Each phase of a 12 kV, 31.5 kA circuit breaker has a vacuum interrupter in an upright insulator on an earthed shelf. Heights run from the shelf, depths from the pole's axis, in mm.

- Interrupter with soft jacket: 94 across, heights 241 to 413.5.
- Copper terminals, 55 round, at heights 168 and 443, end 93 behind. The lower one needs a bare flat inside, at height 166.
- A foil link, 90 across, is fitted from below and moves under the interrupter.
- Four M10 bolts from below: 50 to either side, 47 in front and 63 behind.
- An earthed wall stands 137 in front. Bare live metal needs 120 of air, and 220 of surface inside, from flat to shelf.
- Tests: 42 kV for a minute, 75 kV impulse.
- Contacts push up with 3.1 kN. Short circuits push sideways with 2 x 10⁻⁷ x 79,000² x 0.275 / 0.21 = 1.6 kN at height 305.
- 6,000 a year.

The interrupter's live end caps are 83 mm across, so bare ones would stand 137 - 41.5 = 95 mm from the earthed wall. They need solid insulation. I cast epoxy round interrupter, terminals and four threaded brass inserts, by pressure gelation. This leaves 13 mm of epoxy round the jacket.

The column is 120 mm across. Its hollow narrows upward from 98 to 94 mm, so the core draws out of the foot and the 90 mm link still passes. Behind the axis the hollow ends at the lower terminal, which stays bare there on its flat and its inner end.

A ring groove in the foot lengthens the inner surface path: 156 + 3 + 26 + 3 + 36, a little over 220 mm after rounding. Ribs under the lower arm and on the foot lengthen the outer one.

The column is weakest just above the 43 mm high foot. The sideways force gives 1600 x 262 / 96,000 = 4.4 MPa there, and the contacts add 3100 / 3860 = 0.8 MPa. Epoxy bears that easily.

The model, in build123d:

```python
"""Pole body. Epoxy cast round interrupter, terminals and inserts; its origin is the middle of the pole on the shelf."""

import math
from build123d import *

SHELF_Z = 69
POLE_D = 120
LOWER_Z, UPPER_Z, SHOULDER_Z, SHOULDER_SLOPE, SHOULDER_R, BLEND_R, ARM_EDGE_R = 237, 512, 504, 12, 8, 4, 6
ARM_D, ARM_L, TERMINAL_D, TERMINAL_Y = 78, 92, 55, 93
FOOT_W, FOOT_FRONT, FOOT_REAR, FOOT_H, FOOT_CORNER = 132, -66, 92, 43, 10
SHED_ZS, SHED_T, SHED, SPINE = (131, 156, 181), 16, (78, 87, 16), (68, 81, 13)  # width, reach to the rear and corner
FOOT_RIB_ZS, FOOT_RIB_T, FOOT_RIB = (90, 104), 10, (128, 100, 12)
FOOT_BOLTS = [(x, y) for x in (-50, 50) for y in (-47, 63)]
CAVITY_D, CAVITY_TOP, CREEP_GROOVE, CREEP_DEPTH, CREEP_LIP = 96, 300, (52, 56), 36, 10  # a groove in the foot lengthens the creepage inside to 225
BOTTLE_D = 88
BOTTLE_Z = 326
ENVELOPE_L = 70
SHIELD_RING_T = 0.5
CAP_H = 13
CUSHION_T = 3
BOTTLE_H = 2 * ENVELOPE_L + SHIELD_RING_T
SEAT_R = 22
SEAT_Z = 490
TONGUE_Y = 23
TONGUE_DROP = 2
PLUG_SEAT = 20
TERMINAL_FLAT_Y = 26
TONGUE_ROOT = CAVITY_D / 2 + 4
TERMINAL_GROOVES = (42, 58, 74)
TERMINAL_NOSE = 25
CUT = Mode.SUBTRACT


def outline(points):
    """A face through corners (u, v) or (u, v, radius)."""
    corners = []
    for before, here, after in zip(points[-1:] + points[:-1], points, points[1:] + points[:1]):
        p = Vector(here[:2])
        if len(here) < 3:
            corners.append((p, None, p))
            continue
        a, b = (Vector(before[:2]) - p).normalized(), (Vector(after[:2]) - p).normalized()
        half = math.acos(a.dot(b)) / 2
        run = here[2] / math.tan(half)
        corners.append((p + a * run, p + (a + b).normalized() * here[2] * (1 / math.sin(half) - 1), p + b * run))
    edges = []
    for (start, middle, end), following in zip(corners, corners[1:] + corners[:1]):
        if middle is not None:
            edges.append(Edge.make_three_point_arc(start, middle, end))
        if (following[0] - end).length > 1e-6:
            edges.append(Edge.make_line(end, following[0]))
    return Face(Wire(edges))


def oblong(u0, u1, v0, v1, radius=0):
    return outline([(u, v, radius) if radius else (u, v) for u, v in ((u0, v0), (u1, v0), (u1, v1), (u0, v1))])


def slab(face, start, end, mode=Mode.ADD, on=Plane.XY):
    """Extrudes a sketch from start to end along the normal of its plane."""
    extrude(on.offset(start) * face, amount=end - start, dir=on.z_dir, mode=mode)


def turned(points, mode=Mode.ADD, on=Plane.XY):
    """Revolves corners (radius, height) about the normal of a plane."""
    revolve(on * (Plane.XZ * outline(points)), Axis(on.origin, on.z_dir), mode=mode)


def rearward(z):
    """The plane of a terminal: its normal points to the rear, at this height."""
    return Plane(origin=(0, 0, z), x_dir=(0, 0, -1), z_dir=(0, 1, 0))


def upper_terminal_blank():
    r = TERMINAL_D / 2
    with BuildPart() as part:
        grooves = [p for y in TERMINAL_GROOVES for p in ((r, y), (r - 2, y + 2), (r - 2, y + 5), (r, y + 7))]
        turned([(0, -TERMINAL_NOSE), (r, -TERMINAL_NOSE, 14), *grooves, (r, TERMINAL_Y, 0.8), (0, TERMINAL_Y)], on=rearward(0))
        for start, end in ((-r, SEAT_Z - UPPER_Z), (PLUG_SEAT, r)):
            slab(oblong(-r, r, -30, TERMINAL_FLAT_Y), start, end, CUT)
    return part.part


def lower_terminal_blank():
    r = TERMINAL_D / 2
    with BuildPart() as part:
        grooves = [p for y in TERMINAL_GROOVES[1:] for p in ((r, y), (r - 2, y + 2), (r - 2, y + 5), (r, y + 7))]
        turned([(0, TONGUE_Y), (r, TONGUE_Y), *grooves, (r, TERMINAL_Y, 0.8), (0, TERMINAL_Y)], on=rearward(0))
        slab(oblong(-r, r, TONGUE_Y, TONGUE_ROOT), -r, -TONGUE_DROP, CUT)
    return part.part


INSERT_SHAPE = [(0, 0), (9, 0), (9, 10), (7.5, 11.5), (7.5, 16.5), (9, 18), (9, 30, 3), (0, 30)]
CUSHION_SHAPE = [(SEAT_R, -CAP_H - CUSHION_T), (BOTTLE_D / 2 + CUSHION_T, -CAP_H - CUSHION_T, 8), (BOTTLE_D / 2 + CUSHION_T, BOTTLE_H + CAP_H + CUSHION_T, 8), (SEAT_R, BOTTLE_H + CAP_H + CUSHION_T)]
CUSHIONED = [(0, -CAP_H - CUSHION_T), *CUSHION_SHAPE, (SEAT_R, SEAT_Z - BOTTLE_Z), (0, SEAT_Z - BOTTLE_Z)]  # the room that the interrupter takes in the resin

r, arm = POLE_D / 2, ARM_D / 2
upper, lower, shoulder = UPPER_Z - SHELF_Z, LOWER_Z - SHELF_Z, SHOULDER_Z - SHELF_Z
hollow, ceiling, (skirt, wall) = CAVITY_D / 2, CAVITY_TOP - SHELF_Z, CREEP_GROOVE
with BuildPart() as core:  # it only narrows upward, so that it draws out of the foot
    groove_top = [(wall - 0.4, CREEP_DEPTH, 1.5), (skirt + 0.3, CREEP_DEPTH, 1.5)]
    turned([(0, 0), (wall, 0), *groove_top, (skirt, CREEP_LIP, 1), (hollow + 1, CREEP_LIP, 1), (hollow - 1, ceiling, 8), (SEAT_R, ceiling), (SEAT_R, BOTTLE_Z - SHELF_Z), (0, BOTTLE_Z - SHELF_Z)])
    slab(oblong(-r, r, TONGUE_Y, r), lower, ceiling, CUT)
with BuildPart() as part:
    turned([(0, FOOT_H - 6), (r, FOOT_H - 6), (r, shoulder, SHOULDER_R), (0, shoulder + r * math.tan(math.radians(SHOULDER_SLOPE)))], on=Plane.XY.rotated((0, 0, 20)))
    turned([(0, -arm), (arm, -arm, arm), (arm, ARM_L, ARM_EDGE_R), (0, ARM_L)], on=rearward(upper))
    turned([(0, 0), (arm, 0), (arm, ARM_L, ARM_EDGE_R), (0, ARM_L)], on=rearward(lower))
    seams = [e for e in part.edges() if e.geom_type == GeomType.BSPLINE or (e.bounding_box().size.Z < 0.01 and shoulder < e.center().Z < upper and math.hypot(e.center().X, e.center().Y) < arm + 1)]
    fillet(seams, BLEND_R)
    with BuildPart():
        slab(oblong(-FOOT_W / 2, FOOT_W / 2, FOOT_FRONT, FOOT_REAR, FOOT_CORNER), 0, FOOT_H)
        fillet(edges().group_by(Axis.Z)[-1], 2)
    fillet([e for e in part.edges().filter_by(GeomType.CIRCLE) if e.radius > r - 1 and e.center().Z < FOOT_H + 1], 3.5)
    slab(oblong(-SPINE[0] / 2, SPINE[0] / 2, 0, *SPINE[1:]), FOOT_H, lower)  # the spine under the lower arm, ribbed for creepage
    for heights, t, (width, reach, corner) in ((SHED_ZS, SHED_T, SHED), (FOOT_RIB_ZS, FOOT_RIB_T, FOOT_RIB)):
        for z in heights:
            with BuildPart():
                slab(oblong(-width / 2, width / 2, 0, reach, corner), z - SHELF_Z - t / 2, z - SHELF_Z + t / 2)
                fillet(edges().filter_by(Plane.XY), t / 2 - 0.5)
    add(core.part, mode=CUT)
    turned(CUSHIONED, CUT, Plane.XY.offset(BOTTLE_Z - SHELF_Z))
    add([Pos(0, 0, upper) * upper_terminal_blank(), Pos(0, 0, lower) * lower_terminal_blank()], mode=CUT)
    for u, v in FOOT_BOLTS:
        turned(INSERT_SHAPE, CUT, Plane(origin=(u, v, 0)))

result = part.part
```
